Frame of a pneumatic tape feeder for pick and place machines; 3,000 a year. Datum: the rear locating pin at the bank's flat seat, x forward, y up.
- Two pressed 6 mm pins, 88 mm apart. Air enters at x = -14 and leaves for a tube at (-32, -1).
- Tape: 8 mm wide, 1.1 thick, pockets to 2 overall, upper face at y = 68.2.
- Pivots: sprocket (107, 48.7), stop pawl (84.6, 58.5), air cylinder (-96, 34), its lever (9, 60), tape guide (55, 57), latch (142, 50), peel roller (-134, -1.5), pinch lever (-166, 27), tension arm (-129, 40), handle (-165, 103), rocker (-31, 104), clamp plate (117, 10.5), hook (132, -2) on a 7 mm pin.

Clamping puts 230 N on the hook's pin, overhung; the cylinder pushes 39 N. The frame may be 15 mm thick, the feeder 1.6 kg. Dry indoor air.

A plate large enough for all these pivots, 329 x 137 x 13 mm, weighs 329 x 137 x 13 x 2.7e-6 = 1.58 kg. That is almost the feeder's whole limit, and most of it would become chips. At 3,000 a year a die pays, so I cast the frame in A380.

Pockets from both sides leave metal mainly at pivots, ribs and edges; behind the handle the web is 3.2 mm. Walls have 2 degrees of draft, and 3 in the far pockets.

Seat and tape deck set the pick height, so they carry stock and are milled: 0.8 mm at the far face, which the draft brings down to 0.35 at the near one. The track is 8.4 wide and 1.2 deep, with a groove 5.2 wide and 2.3 deeper for embossed pockets.

The hook's load is overhung and tilts its pin, so that bore runs 8.4 mm deep, through lug and boss. A 2 mm passage drilled at 30 degrees joins the air inlet to the tube's port.

The model, in CadQuery:

```python
"""Body. The datum pin stands at x = 176 here, and y = 0 is the seat; z runs from the far face at 3 to the near face at 16."""

import cadquery as cq
from math import acos, atan2, cos, degrees, radians, sin, tan

T = 1.5  # levers and links
LATCH_T = 1.2
COVER_T = 0.8
ROD_T = 2
HOOK_T = 3
PLAY = 0.2
PIN_D = 4
SEAT_D = 7
PITCH = {2: 0.4, 2.5: 0.45, 3: 0.5, 4: 0.7}
FAR, NEAR = 3, 16
LINK_Z = FAR
LEVER_Z = LINK_Z + T + PLAY
PAWL_Z = LEVER_Z + T + PLAY
WEB, STEP, BAY, RECESS = PAWL_Z - PLAY, 8, 11.5, 14.2  # floors in the body
ROCKER_Z = 7
HANDLE_Z = ROCKER_Z + T + PLAY
CLAMP_Z = NEAR + COVER_T + PLAY
ROD_Z = CLAMP_Z - PLAY - ROD_T
HOOK_Z = ROD_Z - PLAY - HOOK_T
DRAFT, STOCK, BODY_TOP = 2, 0.8, 112
CORE_DRAFT = 3  # of the far pockets, whose cores shut on the other half of the die in the windows and round the edge
TAPE_W = 8
TAPE_EDGE = 1.75
TRACK_W, TRACK_DEPTH, TRACK_Y = 8.4, 1.2, 67
GROOVE_W, GROOVE_DEPTH, GROOVE_OFFSET = 5.2, 2.3, 0.9  # under the pockets of embossed tape
DECK_Y, DECK_Z = TRACK_Y + TRACK_DEPTH, 5
TEETH = 30
SPROCKET_T = 0.8
TRACK_Z = PAWL_Z + T + SPROCKET_T / 2 - TAPE_EDGE + TAPE_W / 2
GROOVE_Z = TRACK_Z + GROOVE_OFFSET
LEAF = cq.Vector(246, 62.5, GROOVE_Z)
LEAF_SEAT_L = 10
END_PLAY = 0.1  # of the wheel on its shaft
HUB_Z = PAWL_Z + T + SPROCKET_T + END_PLAY / 2
INDEX = 360 / TEETH
RATCHET_ROOT = 14.8
PAWL_R, PAWL_LAG = 24.5, 48  # a pawl's pivot lies so far out, and so many degrees behind its tip: on the tangent, so that load draws it in
FEED_TOOTH, STOP_TOOTH = 13 * INDEX + 0.12, 9 * INDEX + 0.3  # where the pawls engage; the stop pawl has 0.05 more gap
PAWL_STOP_D, PAWL_BACK, THROW = 6, 2.7, 0.4  # both pawls' eccentrics set by THROW either way
PAWL_SEAT_Z, STOP_PIN_SEAT = PAWL_Z + T + PLAY / 2, PIN_D - 0.03
STOP_SINK = 0.4  # keeps the cast boss under the pawl stop out of the feed pawl's way
AXLE, SIGHT_HOLE = cq.Vector(283, DECK_Y - 19.5), cq.Vector(256, 34.5)  # the teeth keep their full width up to the guide's roof
SWING_PIN = cq.Vector(287, 27.5)
SWING_HEEL = cq.Vector(290, 25)
LEVER = cq.Vector(185, 60)
LEVER_PIN = cq.Vector(182.5, 46)
RETURN_POST, PAWL_POST = cq.Vector(197, 23.5), cq.Vector(202, 44)
GUIDE = cq.Vector(231, 57)
HINGE_D = 3
LATCH, LATCH_Z, LATCH_OPEN, LATCH_IN = cq.Vector(318, 50), 16.4, 14, 5
LATCH_TAIL = cq.Vector(323.5, 43.5)
LATCH_ANCHOR = cq.Vector(322.5, 44.5)
KEEPER_SCREWS = [cq.Vector(205, 61), cq.Vector(212, 59)]
CYLINDER, AXIS_Z = cq.Vector(80, 34), PAWL_Z + 2 * T
STROKE = 10
ROD_PIN = cq.Vector(176, 34)
INLET_X, INLET_D, INLET_L = 162, 5.2, 0.8  # recess for the face seal 2.5 x 1, which the bank squeezes 20%
FEED_PORT, FEED_SLOPE = cq.Vector(144.4, -1.2, AXIS_Z), 30
PEEL = cq.Vector(42, -1.5)
PEEL_POST = cq.Vector(64, 37)
LINK_GUIDE = cq.Vector(76.5, 52.5)
PINCH_PIVOT = cq.Vector(10, 27)
PINCH_SEAT = cq.Vector(5.5, 53)
TENSION, TENSION_IDLER, TENSION_STUD = cq.Vector(47, 40), cq.Vector(29, 50), cq.Vector(33, 62.5)
TENSION_POST, TENSION_SWING = cq.Vector(60, 62.5), 12
GUARD_X, GUARD_Y, GUARD_Z = 60, -25, 11
BANK_PINS, BANK_PIN_D, BANK_PIN_DEPTH, SEAT_X, PAD_X = (176, 264), 6, 8, 154.5, 212
HANDLE = cq.Vector(11, 103)
HANDLE_T = 8
ROCKER = cq.Vector(145, 104)
CLAMP = cq.Vector(293, 10.5)
HOOK_PIVOT_D = 7
HOOK_BOSS_D = 11.5
HOOK = cq.Vector(308, -2)
HOOK_ANCHOR = cq.Vector(311, 5)
REEL_SCREWS = [cq.Vector(21, 99), cq.Vector(11, 52), cq.Vector(22, 14)]
COVER_SCREWS = [cq.Vector(84.5, 2), cq.Vector(156, 9.5), cq.Vector(263.5, 23.5)]
UPWARD = cq.Vector(0, 1, 0)
DOWNWARD = cq.Vector(0, -1, 0)


def polar(r, angle):
    return cq.Vector(r * cos(radians(angle)), r * sin(radians(angle)))


def heading(v):
    return degrees(atan2(v.y, v.x))


def swing(pivot, pin, other, reach):
    """The least turn about pivot that brings pin within reach of other."""
    a, b = (pin - pivot).Length, (other - pivot).Length
    corner = degrees(acos((a * a + b * b - reach * reach) / (2 * a * b)))
    return min(((heading(other - pivot) + s * corner - heading(pin - pivot) + 180) % 360 - 180 for s in (1, -1)), key=abs)


def turned_about(pivot, point, angle):
    return pivot + polar((point - pivot).Length, heading(point - pivot) + angle)


def stop_for(pivot, point, angle, gap):
    """Where a stop stands, gap ahead of a point that has swung through angle."""
    return turned_about(pivot, point + polar(gap, heading(point - pivot) + 90), angle)


FEED_PAWL, STOP_PAWL = (AXLE + polar(PAWL_R, a + PAWL_LAG) for a in (FEED_TOOTH, STOP_TOOTH))
PAWL_NOSE = polar(RATCHET_ROOT, 0) - polar(PAWL_R, PAWL_LAG)
LEVER_SWING = swing(LEVER, ROD_PIN, CYLINDER, (ROD_PIN - CYLINDER).Length + STROKE)
FEED_SWING = swing(AXLE, SWING_PIN, turned_about(LEVER, LEVER_PIN, LEVER_SWING), (SWING_PIN - LEVER_PIN).Length)
STOP_PIN = stop_for(AXLE, SWING_HEEL, FEED_SWING, PIN_D)
PAWL_WAY, STOP_WAY = (a + heading(PAWL_NOSE) for a in (FEED_TOOTH, STOP_TOOTH))
PAWL_STOP = turned_about(FEED_PAWL, FEED_PAWL + cq.Vector(6.3, PAWL_BACK + PAWL_STOP_D / 2), PAWL_WAY)
PAWL_STOP_SCREW, PAWL_BUSH_SCREW = PAWL_STOP + polar(THROW, PAWL_WAY), STOP_PAWL + polar(THROW, STOP_WAY + 90)
BODY_DRILLED = [(LATCH_ANCHOR, 1.5, BAY, 4), (HOOK_ANCHOR, 1.5, STEP, 3), (SIGHT_HOLE, 5, RECESS, 4)]
BODY_REAMED = [(AXLE, 5, RECESS, 6), (PEEL, SEAT_D, WEB, 4), (PINCH_PIVOT, 4, WEB, 4), (TENSION, 4, WEB, 4), (GUIDE, HINGE_D, NEAR + 0.5, 13),
               (ROCKER, SEAT_D, ROCKER_Z - PLAY, 4.6), (HOOK, HOOK_PIVOT_D, HOOK_Z - PLAY, 9.2), (STOP_PIN, STOP_PIN_SEAT, NEAR, 10.2),
               *[(p, 3, NEAR, 5.3) for p in (PAWL_POST, RETURN_POST)], (PEEL_POST, 3, STEP, 4), (TENSION_POST, 3, STEP, 6)]
BODY_TAPPED = [(HANDLE, 4, HANDLE_Z - PLAY, 7), (CLAMP, 4, CLAMP_Z - PLAY, 7.5),
               (LEVER, 4, NEAR, 11), (CYLINDER, 4, 12.5, 7.5), (PAWL_BUSH_SCREW, 2.5, NEAR, 9), (LATCH, 3, LATCH_Z - 0.1, 8.5),
               *[(p, 3, z, z - 2) for p, z in zip(REEL_SCREWS, (STEP, NEAR, STEP))], (cq.Vector(10, 62), 3, NEAR, 6),
               *[(p, 2.5, NEAR, depth) for p, depth in zip(COVER_SCREWS, (7, 5, 5.5))], *[(p, 2, NEAR, 5.5) for p in KEEPER_SCREWS],
               (cq.Vector(BANK_PINS[1], 5.5), 3, NEAR, 6), (PAWL_STOP_SCREW, 3, RECESS, 7.5)]


def at(p, z):
    return cq.Location(cq.Vector(p.x, p.y, z))


def under(p, z):
    return at(p, z) * cq.Location(cq.Vector(0, 0, 0), cq.Vector(1, 0, 0), 180)


def along(origin, way):
    """A place whose z axis lies along way, with its y axis through the feeder's thickness."""
    return cq.Location(cq.Plane(origin, cq.Vector(0, 0, 1).cross(way), way))


# An outline, arm or disc is a function that gives its wire at height z, grown outward all round.


def outline(*corners):
    """A polygon; each corner is (x, y) or (x, y, radius)."""
    def wire(z, grow=0):
        points = [cq.Vector(*corner[:2], z) for corner in corners]
        following = points[1:] + points[:1]
        ways = [(b - a).normalized() for a, b in zip(points, following)]
        right = grow if sum(a.cross(b).z for a, b in zip(points, following)) > 0 else -grow
        ends = []
        for p, corner, into, on in zip(points, corners, ways[-1:] + ways, ways):
            turn = into.cross(on).z / (1 + into.dot(on))  # tangent of half the turn
            run = corner[2] * abs(turn) if len(corner) == 3 else -right * turn
            ends.append((p - into * run + cq.Vector(into.y, -into.x) * right, p + on * run + cq.Vector(on.y, -on.x) * right))
        edges = []
        for corner, into, before, (start, end) in zip(corners, ways[-1:] + ways, ends[-1:] + ends, ends):
            edges.append(cq.Edge.makeLine(before[1], start))
            if len(corner) == 3:
                edges.append(cq.Edge.makeTangentArc(start, into, end))
        return cq.Wire.assembleEdges(edges)
    return wire


def oblong(x0, y0, x1, y1, *radius):
    return outline((x0, y0, *radius), (x1, y0, *radius), (x1, y1, *radius), (x0, y1, *radius))


def arm(a, ra, b, rb):
    """Two round ends and the tangents between them."""
    way, side = heading(b - a), degrees(acos((ra - rb) / (b - a).Length))

    def wire(z, grow=0):
        up = cq.Vector(0, 0, z)
        first = [a + up + polar(ra + grow, way + turn) for turn in (side, 180, -side)]
        second = [b + up + polar(rb + grow, way + turn) for turn in (-side, 0, side)]
        return cq.Wire.assembleEdges([
            cq.Edge.makeThreePointArc(*first), cq.Edge.makeLine(first[2], second[0]),
            cq.Edge.makeThreePointArc(*second), cq.Edge.makeLine(second[2], first[0])])
    return wire


def disc(p, d):
    def wire(z, grow=0):
        return cq.Wire.makeCircle(d / 2 + grow, cq.Vector(p.x, p.y, z), cq.Vector(0, 0, 1))
    return wire


def drafted(shape, z0, z1, angle=DRAFT, blend=0):
    """A prism with the shape's size at z0, which narrows toward z1 (or widens, at a negative angle); blend rounds the edge at z0."""
    wires = [shape(z0), shape(z1, -abs(z1 - z0) * tan(radians(angle)))]
    prism = cq.Workplane(obj=cq.Solid.makeLoft(wires, True))
    return prism.faces("<Z" if z0 < z1 else ">Z").edges().fillet(blend) if blend else prism


def block(x0, y0, x1, y1, z=0, height=NEAR + 1):
    return cq.Workplane("XY", origin=(x0, y0, z)).box(x1 - x0, y1 - y0, height, centered=False)


def bored(*steps):
    """The room of a hole from z = 0 down; each step is (diameter, length)."""
    points, z = [(0, 1)], 1
    for d, length in ((steps[0][0], steps[0][1] + 1), *steps[1:]):
        points += [(d / 2, z), (d / 2, z - length)]
        z -= length
    return cq.Workplane("XZ").polyline([*points, (0, z)]).close().revolve(360, (0, 0, 0), (0, 1, 0)).val()


def tapped(m, depth):
    return bored((m, depth), (m - PITCH[m], 2 * PITCH[m]))


def body_near():
    """All that the near half of the die shapes: the outline, its pockets, windows, ribs and bosses."""
    form = drafted(outline(
        (2, -10, 3), (16, -10, 3), (30, GUARD_Y - STOCK, 6), (70, GUARD_Y - STOCK, 2), (74, -22, 2), (93, -22, 2), (93, -13, 3), (115.5, 0, 1.5), (120, -8, 1),
        (141, 4.2, 1.5), (149, -9.6, 3), (149, -16, 1), (SEAT_X + STOCK, -16, 1), (SEAT_X + STOCK, -STOCK, 1), (186, -STOCK, 1), (188, 1.2, 1),
        (PAD_X - 6, 1.2, 1), (PAD_X - 4, -STOCK, 1), (PAD_X + 4, -STOCK, 1), (PAD_X + 6, 1.2, 1), (251, 1.2, 1), (253, -STOCK, 1),
        (276, -STOCK, 1), (278, 1.2, 1), (292, 1.2, 2), (292, -9, 4), (314.5, -9, 4), (314.5, 7, 10), (323, 33, 5), (330, 40, 2), (330, 45, 2), (324.5, 52, 5),
        (324.5, 62, 2), (331, 65.5, 2), (331, 73, 1), (311, 73, 1), (309.5, DECK_Y + STOCK, 1), (168, DECK_Y + STOCK, 1), (168, 63.5, 1), (125, 63.5, 2),
        (125, 87, 3), (140, 87, 3), (153, 97, 5), (153, BODY_TOP, 8), (2, BODY_TOP, 4)), FAR, NEAR)
    pockets = [
        (WEB, outline((-5, 90), (12, 81, 12), (160, 81), (160, 120), (-5, 120))),  # behind handle and rocker
        (WEB, outline((-5, 70.5), (130, 70.5), (130, 77.5), (113, 77.5, 1), (113, 74.5, 1), (91, 74.5, 1), (91, 77.5, 1), (11, 77.5, 15), (-5, 86))),  # tape passage
        (WEB, outline((14, 67, 2), (14, 48, 2), (9, 48, 1), (9, 37, 1), (-5, 37), (-5, -30), (56, -30), (56, -21.3, 1), (68, -21.3, 3), (74, -15, 3), (74, 67, 2))),  # rollers
        (WEB, outline((112, -3.9), (149, 17.5, 20), (308, 17.5, 24.5), (308, 61, 14), (291, 71.5), (291, 76), (303, 76), (311.5, 63.5, 12), (311.5, 13, 28),
                      (150.5, 13, 16), (114.3, -7.9))),  # empty carrier
        (STEP, outline((280, -20), (330, -20), (330, 8), (301, 8, 2), (298, 4, 2), (280, 4, 2))),  # hook
        (BAY, oblong(LATCH.x - 4.6, LATCH.y - 7, 335, LATCH.y + 7, 4)),  # latch spring
        (RECESS, outline((150, 27.5), (304, 27.5, 13), (304, 57, 3), (248, 57, 4), (240, 50, 4), (196, 50, 4), (183, 55, 4), (174.5, 64.5, 2), (150, 64.5))),  # clamp rod
        (12.5, outline((77, 23, 2), (100, 23), (100, 35), (172, 35), (172, 56, 2), (77, 56, 1))),  # cylinder frame
        (12.5, arm(CYLINDER, 8, CYLINDER + cq.Vector(5, 0), 12)),
        (13, oblong(70, 46, 82, 63, 1)),  # under the film
        (STEP, outline((78.5, 52, 2), (168, 52, 3), (168, 60, 2), (160, 66), (160, 72), (127, 72), (127, 67), (100, 67, 1), (100, 63, 1), (78.5, 63, 1)))]
    for floor, shape in pockets:
        form = form.cut(drafted(shape, floor, NEAR + 1, -DRAFT, 0.8))
    form = form.union(drafted(outline((52.5, 28), (60, 28), (60, 15, 2), (75.5, 15), (75.5, 68.5), (52.5, 68.5)), STEP, WEB - 1, -DRAFT))  # over the peel link
    windows = [oblong(31, 18, 63, 31.5, 4),
               outline((85, 20, 1.5), (91, 20, 1.5), (91, 9, 3), (109, 9, 3), (109, 20, 2), (136, 20, 5), (156, 26, 10), (194, 26, 2), (194, 36, 2), (174, 49, 3), (85, 49, 2))]
    for shape in windows:
        form = form.cut(drafted(shape, FAR - 1, NEAR + 1, -DRAFT))
    bosses = [(disc(HANDLE, 12), HANDLE_Z - PLAY, WEB), (disc(ROCKER, 13), ROCKER_Z - PLAY, WEB), (disc(HOOK, HOOK_BOSS_D), HOOK_Z - PLAY, STEP),
              (disc(CLAMP, 7), CLAMP_Z - PLAY, NEAR), (disc(LATCH, 5.6), LATCH_Z - 0.1, BAY), (disc(GUIDE, 10), NEAR + 0.5, NEAR),
              (disc(REEL_SCREWS[0], 7), STEP, WEB), (disc(REEL_SCREWS[2], 7), STEP, WEB),
              (arm(HANDLE + cq.Vector(30, -13.65), 2, HANDLE + cq.Vector(30, -22.5), 2), HANDLE_Z + HANDLE_T / 2, WEB),  # the handle's stop
              *[(arm(cq.Vector(x, 92), 1.2, cq.Vector(x + 10, 79.5), 1.2), STEP, WEB) for x in (30, 72)],
              (outline((88, 80), (91, 80), (96, 89.5, 2), (123, 89.5, 1), (123, 92, 1), (94.5, 92, 4)), STEP + 0.5, WEB),
              (disc(TENSION_STUD + cq.Vector(4.55, 0), 3), PAWL_Z + T, WEB), (disc(stop_for(TENSION, TENSION_IDLER, TENSION_SWING, 6.05), 3), PAWL_Z + T, WEB),
              *[(disc(stop_for(LATCH, LATCH_TAIL, angle, gap), 3), LATCH_Z + LATCH_T, floor) for angle, gap, floor in ((-LATCH_OPEN, -3.04, NEAR), (LATCH_IN, 3.04, BAY))]]
    for shape, top, floor in bosses:
        form = form.union(drafted(shape, top, floor - 0.5, -DRAFT))
    for place in ((102, 77.75, NEAR - 1.5), (89, 66.75, NEAR - 1.5)):
        form = form.union(cq.Workplane("YZ", origin=place).circle(2.8).extrude(10, both=True))  # the film crosses the tape on these two bridges
    return form


def body_far():
    """The cores of the far half of the die"""
    cores = cq.Workplane("XY")
    pockets = [
        (BAY, outline((190, 20, 3), (305.5, 20, 21), (305.5, 59, 8), (299, 63.5, 3), (176, 63.5, 2), (176, 30), (190, 30))),  # indexing head
        (BAY + 0.9, oblong(RETURN_POST.x + 3, 21, 283, 26.3, 1.5)),  # return spring
        (PAWL_Z + T + SPROCKET_T + 0.3, oblong(263, 55, 298, 75, 1)), (DECK_Z, oblong(190, 55, 270, 75, 1)), (PAWL_Z, oblong(163, 40, 197, 75, 1)),
        (DECK_Z, outline((54, 19.5, 2), (75, 19.5, 2), (75, 45, 1), (170, 45), (170, 59), (54, 59, 4))),  # peel link
        (PAWL_Z, oblong(72, 22, 90, 46.5, 2)),  # cylinder bracket
        (10.8, oblong(-2, PINCH_SEAT.y - 3.2, PINCH_SEAT.x - 0.1, PINCH_SEAT.y + 3.2, 1)), (11, oblong(4.5, 58.5, 11.5, 68, 2)),  # pinch spring
        (13, outline((78, -18, 2), (90, -18, 2), (90, -11, 3), (136, 15.5, 1), (136, 17.5, 1), (78, 17, 2))), (STEP, oblong(96, -16, 113, 3, 1)),  # air tube
        (13, arm(cq.Vector(146, 5), 1.7, cq.Vector(151, 8), 1.7)), (13, disc(cq.Vector(151.5, -3.5), 3.5)), (6.9, oblong(155, 5.5, 168, 10.5, 1.5)),  # round the air passage
        (13, oblong(165, 5.8, 171, 11, 1.5)), (13, oblong(181, 4, 259, 10, 2)), (13, oblong(269, 6, 287, 10.5, 2)),
        (13, outline((298, 10, 1.2), (312, 10.5, 2), (320, 34, 1.5), (316, 34, 1.5))),
        (9, outline((314.5, 36.5, 1.5), (323, 36.5, 1.5), (327.5, 43, 1.5), (322, 51, 5), (322, 57, 1.5), (314.5, 57, 1.5))),
        (13, outline((322, 59.5, 1.5), (322, 63, 3), (327, 70.5, 1.5), (312, 70.5, 1.5), (314.5, 59.5, 1.5)))]
    for floor, shape in pockets:
        cores = cores.union(drafted(shape, floor, FAR - 1, -CORE_DRAFT, 0.8))
    leaf_boss = [(-6, 3), (-2.5, -6.5, 2), (2.5, -6.5, 2), (4, -1.5, 1), (LEAF_SEAT_L + 5, -1.5), (LEAF_SEAT_L + 5, 3)]
    bosses = [(disc(AXLE, 12.5), HUB_Z), (disc(PAWL_BUSH_SCREW, 7), PAWL_SEAT_Z), (disc(LEVER, 11), PAWL_Z - 0.1), (disc(STOP_PIN, 2 * PIN_D), PAWL_Z),
              (oblong(GUIDE.x - 4.5, GUIDE.y - 4.5, GUIDE.x + 4.5, 65.5, 3), DECK_Z - 0.5), (disc(COVER_SCREWS[0], 6), 10.5),
              (disc(PAWL_STOP_SCREW, 7), PAWL_SEAT_Z + STOP_SINK),
              (outline(*[(LEAF.x + x, LEAF.y + y, *radius) for x, y, *radius in leaf_boss]), PAWL_SEAT_Z)]  # under the tape spring
    for shape, top in bosses:
        cores = cores.cut(drafted(shape, top, RECESS, -DRAFT))
    return cores


body = body_near().cut(body_far())
for room in (block(SEAT_X, -17, 280, 0), block(20, GUARD_Y - 2, 76, GUARD_Y), block(160, DECK_Y, 302, DECK_Y + 2)):  # seat, guard pad, deck
    body = body.cut(room)
body = body.cut(block(160, TRACK_Y, 302, DECK_Y + 1, TRACK_Z - TRACK_W / 2, TRACK_W))  # tape track for 8 mm tape
body = body.cut(block(160, TRACK_Y - GROOVE_DEPTH, 303, DECK_Y, GROOVE_Z - GROOVE_W / 2, GROOVE_W))
body = body.cut(
    cq.Workplane(cq.Plane(along(LEAF, UPWARD)))
    .center((1 - LEAF_SEAT_L) / 2, 0)
    .slot2D(LEAF_SEAT_L + 1 + 5, 5)
    .extrude(TRACK_Y - LEAF.y)
)
holes = (
    [bored((d, depth)).moved(at(p, z)) for p, d, z, depth in BODY_REAMED + BODY_DRILLED]
    + [tapped(m, depth).moved(at(p, z)) for p, m, z, depth in BODY_TAPPED]
    + [bored((BANK_PIN_D, BANK_PIN_DEPTH + 0.5), (BANK_PIN_D - 0.2, 1)).moved(along(cq.Vector(x, 0, AXIS_Z), DOWNWARD)) for x in BANK_PINS]
    + [bored((INLET_D, INLET_L), (3, 3), (2.8, 1), (2, 6 - INLET_L)).moved(along(cq.Vector(INLET_X, 0, AXIS_Z), DOWNWARD)),
       tapped(2, 4.5).moved(along(LEAF, UPWARD)),
       bored((3, 4), (2.5, 1), (2, 15.3)).moved(along(FEED_PORT, polar(-1, FEED_SLOPE))),
       bored((3, 3.7)).moved(under(LINK_GUIDE, DECK_Z)),
       tapped(2.5, 5).moved(along(cq.Vector(GUARD_X, GUARD_Y, GUARD_Z), DOWNWARD))]
)

result = cq.Workplane(obj=body.val().cut(*holes).clean())
```
